The centre of our delivery quadcopter needs a cover against rain, dust and sun. Datum: the level plane of the arm axes, at the aircraft's centre; x across, y fore and aft.

Four 30 mm arms leave along the 45° diagonals at datum height. Each passes a rubber grommet made for a 36 mm hole in a 2 mm panel. The grommets are all that carries the cover, which goes on from above before the arms.

Inside are two frame plates, from 22 below to 22 above the datum. The larger measures 252 × 268 mm, its corners cut at 45°, 146 from the centre. A controller, 72 × 46, reaches 33 above, and a radio at the rear reaches 36 below. Leave at least 4 mm round everything.

Leg clamps at y = ±66 lean outward, from x = ±126 at the lower plate to ±135 at 58 below. They must stay open from below. Build rate: 200 a year, with little money for tools.

A light shell of this size at 200 a year points to thermoforming: one simple tool instead of a large injection mould. ASA stands sunlight. The sheet is drawn into a hollow mould, so the outside takes its shape from the tool, and 3° of draft lets it out.

The wall is 2 mm, as the grommets need. That is an average: the mould stretches the sheet from about 74,000 to 150,000 mm², twice its area, so it must start 4 mm thick. The roof's edges come out thinner, and the wall at the holes must be measured on the first shell. Its four diagonal faces carry routed 36 mm holes, closed all round so the grommets can hold the cover.

It measures 274 × 293 mm at its lower edges and 118 mm high. That keeps about 8 mm to the sides of the larger plate and 4.5 mm at its tightest corners, where the wall is 2 mm. Toward the lower edges the drawn sheet stays thicker, and what it gains goes inward: more than 2.5 mm at these corners would break the 4 mm, so the first shell must be measured there too. The skirt reaches 69 mm below the datum at front and rear, well past the radio. At the sides it stops at 40 mm, which leaves the leg clamps open.

The roof is domed, with a panel 110 mm wide, flat from side to side, sunk about 3 mm along it. The panel's sloping sides act as stiffening beads.

The part in CadQuery (millimetres):

```python
"""Canopy."""

import math
import cadquery as cq

ARM_ANGLES = (225, 315, 45, 135)
MOTOR_R = 640
FOLD_R = 336
CANOPY_PLAN = ((62, 143, 12), (96, 131, 25), (135, 92, 14))  # corners of one quarter, with their radii
CANOPY_WALL, CANOPY_DRAFT, CANOPY_EDGE = 2, 3, 7
CANOPY_RIM, CHIN_TRIM = 1.8, 3  # the sheet's bend inside the lower edge; what is cut off square at the chin
CROWN_R, CROWN_Z = 510, 53
PANEL_HALF, PANEL_SLOPE, PANEL_Z, PANEL_BLEND = 55, 7, 46, 10  # the sunk panel along the top
SKIRT_ZS, SKIRT_BLEND = (-72, -53, -40), 6  # lower edge at the chin, at the corners and at the sides
SKIRT_STEPS = ((10, 25, 42), (45, 8, 20))  # between these: the wall's angle, and where along it the slope begins and ends
GROMMET_HOLE = 36


def all_round(quarter):
    """The corners of an outline that is symmetric both ways, from those of its first quarter."""
    half = [*quarter, *((x, -y, *r) for x, y, *r in reversed(quarter))]
    return [*half, *((-x, y, *r) for x, y, *r in reversed(half))][::-1]


def round_corners(face, points, radius):
    """Rounds the corners of a face that lie nearest to the points."""
    corners = [min(face.Vertices(), key=lambda v: math.hypot(v.X - x, v.Y - y)) for x, y in points]
    return face.fillet2D(radius, corners)


def canopy_plan(inset, z):
    corners = all_round(CANOPY_PLAN)
    plan = cq.Face.makeFromWires(cq.Workplane("XY").polyline([c[:2] for c in corners]).close().val())
    for x, y, r in corners:
        plan = round_corners(plan, [(x, y)], r)
    outline = plan.outerWire().offset2D(-z * math.tan(math.radians(CANOPY_DRAFT)) - inset)[0]
    return cq.Face.makeFromWires(outline)


def canopy_body(inset, bottom):
    """The canopy as a solid down to bottom, its faces set in by inset: drafted walls under a domed roof with a sunk panel."""
    centre, span = CROWN_Z - CROWN_R, 150
    dome, panel = CROWN_R - inset, PANEL_Z - centre - inset
    ridge = PANEL_HALF + PANEL_SLOPE
    shift = inset * 0.3  # keeps the wall even on the panel's sloping sides
    on_dome = lambda x: (x, math.sqrt(dome**2 - x**2))
    outline = (
        cq.Workplane("XY")
        .moveTo(-span, 0)
        .lineTo(span, 0)
        .lineTo(*on_dome(span))
        .threePointArc(on_dome(100), on_dome(ridge + shift))
        .lineTo(PANEL_HALF + shift, panel)
        .lineTo(-PANEL_HALF - shift, panel)
        .lineTo(*on_dome(-ridge - shift))
        .threePointArc(on_dome(-100), on_dome(-span))
        .close()
    )
    roof = cq.Face.makeFromWires(outline.val())
    roof = round_corners(roof, [on_dome(side * ridge) for side in (-1, 1)], PANEL_BLEND - inset)
    roof = round_corners(roof, [(side * PANEL_HALF, panel) for side in (-1, 1)], PANEL_BLEND + inset)
    vault = (
        cq.Workplane(obj=roof)
        .revolve(60, (0, 0, 0), (1, 0, 0))
        .rotate((0, 0, 0), (1, 0, 0), 60)
        .translate((0, 0, centre))
    )
    body = (
        cq.Workplane(obj=canopy_plan(inset, bottom))
        .extrude(CROWN_Z + 5 - bottom, taper=CANOPY_DRAFT)
        .translate((0, 0, bottom))
        .intersect(vault)
    )
    walls = body.faces().filter(lambda f: abs(f.normalAt().z) < 0.1)
    eaves = walls.edges().filter(lambda e: min(v.Z for v in e.Vertices()) > 0)
    return eaves.fillet(CANOPY_EDGE - inset)


def skirt_step(k):
    """What lies under one step of the canopy's lower edge, as seen square to the wall."""
    (_, start, end), (low, high) = SKIRT_STEPS[k], SKIRT_ZS[k : k + 2]
    floor, run_out = SKIRT_ZS[0] - 20, start - 0.7 * SKIRT_BLEND
    points = [(run_out, floor), (FOLD_R, floor), (FOLD_R, high), (end, high), (start, low), (run_out, low)]
    step = cq.Face.makeFromWires(cq.Workplane("XY").polyline(points).close().val())
    return round_corners(step, [(start, low), (end, high)], SKIRT_BLEND)


def under_skirt(profiles):
    """The steps' profiles carried round all four corners."""
    room = cq.Workplane("XY")
    for (angle, *_), profile in zip(SKIRT_STEPS, profiles):
        prism = (
            cq.Workplane(obj=profile)
            .extrude(FOLD_R, both=True)
            .rotate((0, 0, 0), (1, 0, 0), 90)
            .rotate((0, 0, 0), (0, 0, 1), angle)
        )
        wedge = prism.intersect(prism.mirror("XZ"))
        room = room.union(wedge).union(wedge.mirror("YZ"))
    return room


def below(z):
    """All the room under a height."""
    return cq.Workplane("XY", origin=(0, 0, z)).rect(2 * FOLD_R, 2 * FOLD_R).extrude(-50)


def make_canopy():
    canopy = (
        canopy_body(0, SKIRT_ZS[0] - 5)
        .cut(canopy_body(CANOPY_WALL, SKIRT_ZS[0] - 6))
        .cut(under_skirt([skirt_step(0), skirt_step(1)]))
        .cut(below(SKIRT_ZS[0]))
    )
    inside = canopy.faces().filter(lambda f: abs(f.normalAt().z) < 0.1 and f.normalAt().dot(f.Center()) < 0)
    rim = inside.edges().filter(lambda e: max(v.Z for v in e.Vertices()) < SKIRT_ZS[-1] + 0.1)
    canopy = rim.fillet(CANOPY_RIM).cut(below(SKIRT_ZS[0] + CHIN_TRIM))
    for a in ARM_ANGLES:
        grommet = cq.Workplane("YZ").circle(GROMMET_HOLE / 2).extrude(MOTOR_R)
        canopy = canopy.cut(grommet.rotate((0, 0, 0), (0, 0, 1), a))
    return canopy


result = make_canopy()
```
